This link hangs an exoskeleton's foot from its shin and sets the shin's length, knee to ankle, anywhere from 350 to 440 mm. Its upper end slides in a channel of 40.6 x 12.6 mm, 100 to 300 mm below the knee axis, with a fixed 6 mm stop pin at 240 and clamping screws at 212 and 288; at the ankle it turns on a bush of 34 mm outside and 10 long, between two thrust washers of 54 x 1.5 mm in a fork 13.6 mm wide. It also holds a 10 mm stop pin 60 mm from the ankle axis, 30 degrees below straight ahead, and a 6 x 25 mm grooved pin whose neck, 2.5 mm from its end, takes a spring 44 mm from the axis, 80 degrees below straight ahead; a therapist may push the sole sideways with 100 N, 75 mm below the ankle, and 200 are made a year, left and right.

Everything lies in one plane, so I cut the outline from 12 mm 6061-T6 by laser: a bar 40 mm wide, a 60 mm eye and a toe for the stop pin. Turned over, it fits the other leg.

The bar reaches 240 mm above the ankle, which leaves 100 mm in the channel at full length, under both clamping screws. A slot of 96 x 7 mm meets the 6 mm pin at both ends of the range. Sight holes every 10 mm show the setting.

The side push is worst at the channel's end, where slot and sight hole leave 30 mm: 100 N x 215 mm / 720 mm³ = 30 MPa.

At the eye both faces are sunk 0.75 mm for the washers. The 10.5 mm left, with two washers, gives 0.1 mm of end play in the fork. These seats are machined, because the play depends on them. The spring's pin goes into the eye's rim, 8.5 mm deep, and stops short of the bush.

The part in FreeCAD (millimetres):

```python
"""Shank bar. About the ankle axis, x down and y forward; its toe carries the stop pin. Turned over, it serves the other side."""

import math
import FreeCAD as App
import Part
from FreeCAD import Vector


def sin(degrees):
    return math.sin(math.radians(degrees))


def cos(degrees):
    return math.cos(math.radians(degrees))


def tan(degrees):
    return math.tan(math.radians(degrees))


SHANK_RANGE = (350, 440)
SNUG = 0.02  # a dowel's hole is reamed so much under size
BAR_T = 12
BAR_W = 40
BAR_PIN_D = 6
BAR_PIN_X = 240
PIN_SLOT = BAR_PIN_D + 1
GUIDE_X = 200
GUIDE_L = 200
ANKLE_BUSH, THRUST_WASHER = (30, 34, 10), (32, 54, 1.5)  # ISO 3547 and ISO 6525; the washers take the foot's overhang, one on each face of the shank bar's eye
ANKLE_EYE_D, ANKLE_EYE_T, WASHER_SEAT = 60, 10.5, THRUST_WASHER[1] + 0.2  # it is milled to this width between the washers' seats
WASHER_SINK = (BAR_T - ANKLE_EYE_T) / 2
ANKLE_STOP_D, LEVER, LEVER_W, LEVER_DIP = 10, 60, 22, 30  # the shank bar's stop pin lies ahead of the axis, and so many degrees down
ANKLE_STOP = (LEVER * sin(LEVER_DIP), LEVER * cos(LEVER_DIP))
HOOK_D = 6
HOOK_L = 25
HOOK_HEAD = 2.5
HOOK_LEVER = 44
HOOK_DIP = 80
Z = Vector(0, 0, 1)


def at_z(places, z):
    return [Vector(x, y, z) for x, y in places]


def drill(part, places, way, d, depth, point=False):
    """Holes that enter the part at places and run along way; point leaves the drill's cone."""
    for p in places:
        part = part.cut(Part.makeCylinder(d / 2, depth, p, way))
        if point:
            part = part.cut(Part.makeCone(d / 2, 0, d / 2 / tan(59), p + way * depth, way))
    return part


def bar_length(lengths):
    """At its longest setting a bar still fills half of the channel."""
    return lengths[1] - GUIDE_X


def bar_slot(lengths):
    """Middle and overall length of the slot whose ends meet the channel's fixed stop pin."""
    return BAR_PIN_X - sum(lengths) / 2, lengths[1] - lengths[0] + BAR_PIN_D


def bar_marks(lengths):
    """A sight hole for every 10 mm of length, read at the channel's lower end."""
    return [(GUIDE_X + GUIDE_L / 2 - length, 12) for length in range(lengths[0], lengths[1] + 1, 10)]


def setting_slot(part, lengths):
    middle, length = bar_slot(lengths)
    slot = Part.makeBox(length, PIN_SLOT, BAR_T, Vector(middle - length / 2, -PIN_SLOT / 2, 0))
    slot = slot.makeFillet(BAR_PIN_D / 2, upright_edges(slot))
    return drill(part.cut(slot), at_z(bar_marks(lengths), 0), Z, 3, BAR_T)


def upright_edges(part):
    """Edges that run through the bar's thickness."""
    return [e for e in part.Edges if abs(e.CenterOfMass.z - BAR_T / 2) < 0.01]


def lever():
    """The toe, from the ankle axis to round the stop pin."""
    r = LEVER_W / 2
    a, b, c, d = Vector(0, -r, 0), Vector(LEVER, -r, 0), Vector(LEVER, r, 0), Vector(0, r, 0)
    outline = Part.Wire([
        Part.LineSegment(a, b).toShape(),
        Part.Arc(b, Vector(LEVER + r, 0, 0), c).toShape(),
        Part.LineSegment(c, d).toShape(),
        Part.LineSegment(d, a).toShape(),
    ])
    return Part.Face(outline).extrude(Z * BAR_T).rotated(Vector(0, 0, 0), Z, 90 - LEVER_DIP)


HOOK_WAY = Vector(sin(HOOK_DIP), cos(HOOK_DIP), 0)
HOOK_MOUTH, HOOK_DEEP = HOOK_WAY * (ANKLE_EYE_D / 2) + Z * (BAR_T / 2), ANKLE_EYE_D / 2 + HOOK_L - HOOK_HEAD - HOOK_LEVER

# the eye is turned so that its seam lies inside the bar
eye = Part.makeCylinder(ANKLE_EYE_D / 2, BAR_T).rotated(Vector(0, 0, 0), Z, 180)
length = bar_length(SHANK_RANGE)
blade = Part.makeBox(length, BAR_W, BAR_T, Vector(-length, -BAR_W / 2, 0))
bar = eye.fuse([blade, lever()]).removeSplitter()
bar = bar.makeFillet(6, [e for e in upright_edges(bar) if math.hypot(e.CenterOfMass.x, e.CenterOfMass.y) < LEVER])
bar = bar.makeFillet(5, [e for e in upright_edges(bar) if e.CenterOfMass.x < -length + 0.01])

for z, way in ((0, Z), (BAR_T, Z * -1)):
    bar = drill(bar, [Vector(0, 0, z)], way, WASHER_SEAT, WASHER_SINK)
    # lead for the bush
    bar = bar.cut(Part.makeCone(ANKLE_BUSH[1] / 2 + 0.3, ANKLE_BUSH[1] / 2, 0.3, Z * z + way * WASHER_SINK, way))
bar = drill(bar, [Vector(0, 0, 0)], Z, ANKLE_BUSH[1], BAR_T)
bar = drill(bar, [Vector(*ANKLE_STOP, 0)], Z, ANKLE_STOP_D - SNUG, BAR_T)
bar = drill(bar, [HOOK_MOUTH], HOOK_WAY * -1, HOOK_D, HOOK_DEEP, point=True)
bar = setting_slot(bar, SHANK_RANGE)

result = bar
Part.show(result)
```
